Guide a small carbon brush onto a spinning contact, and connect it to a wire. Two are used in each spindle, so 3,000 are needed a year. Datum: the shaft axis, counting outward.

- Contact: radius 4, turning at up to 60,000 rpm.
- Brush: carbon 3 × 3 with spring and a round end plate, 5 across and 0.5 thick. The plate's outer face lies at 20.5 when fitted.
- Mounting: a 9.0 radial hole in an acetal cap of radius 24. It must hold without further screws.
- Wire terminal: an M2.5 screw at 14, square to the brush. Its tip stops 2 short of the brush's centre line.
- A screwed plug, M6 × 0.75, closes the outer end and keeps the brush in.
- Current: a few milliamps.

Current passes from screw to spring through this part, so it is metal: brass C360, turned, with the square hole broached and the whole nickel plated.

The 3.1 mm square guide leaves the carbon 0.05 mm a side. It starts at radius 5, 1 mm clear of the contact, so little of the carbon is unsupported. It runs outward for 15 mm and ends in a shoulder, where the brush's end plate rests. A 45° lead-in helps the carbon enter.

Beyond the shoulder a 5.25 mm bore takes the end plate, and its outer 4.3 mm is threaded M6 × 0.75. The holder ends at radius 25.5, 1.5 mm proud of the cap.

Outside it is 9.08 mm, and knurled from radius 7 to 12 to bite into the acetal; the program draws this band plain. That leaves 3 mm of wall beside the guide, enough for 2.5 mm of terminal thread with the screw's tip still clear of the brush.

The part in CadQuery (millimetres):

```python
"""Brush holder. Its inner end, 5 from the shaft axis, lies on z = 0; z points outward along the brush."""

import math
import cadquery as cq

EDGE = 0.3  # broken edges
SHRINK = 0.04  # interference with the cap's hole, each side
CONTACT_D = 8
HOLDER_D = 9
HOLDER_R = (5, 25.5)
BRUSH = 3
BRUSH_L = 16.8
BRUSH_PLATE_T = 0.5
GUIDE = 3.1
GUIDE_MOUTH = 4
BRUSH_THREAD = 6
TERMINAL_R = 14
BRUSH_CORE = 5.25
HOLDER_THREAD = 4.3
BRUSH_TOP = BRUSH_L + math.sqrt(CONTACT_D**2 - BRUSH**2) / 2  # radius of the brush's outer end
HOLDER_L = HOLDER_R[1] - HOLDER_R[0]
GUIDE_L = BRUSH_TOP - BRUSH_PLATE_T - HOLDER_R[0]


def funnel(wide, narrow, angle, z):
    """A lead-in at this angle to the axis, its mouth at height z."""
    depth = (wide - narrow) / 2 / math.tan(math.radians(angle))
    return cq.Solid.makeCone(narrow / 2, wide / 2, depth, pnt=cq.Vector(0, 0, z - depth))


terminal_hole = (
    cq.Workplane("YZ", origin=(0, 0, TERMINAL_R - HOLDER_R[0]))
    .circle(2.5 / 2)
    .extrude(-HOLDER_D)
)

holder = (
    cq.Workplane("XY")
    .circle(HOLDER_D / 2 + SHRINK)
    .extrude(HOLDER_L)
    .faces("<Z or >Z")
    .edges()
    .chamfer(EDGE)
    .faces("<Z")
    .workplane()
    .rect(GUIDE, GUIDE)
    .cutThruAll()
    .faces(">Z")
    .workplane()
    .cboreHole(BRUSH_CORE, BRUSH_THREAD, HOLDER_THREAD, depth=HOLDER_L - GUIDE_L)
    .cut(funnel(GUIDE_MOUTH, GUIDE - 1, 45, GUIDE_L))
    .cut(terminal_hole)
)

result = holder
```
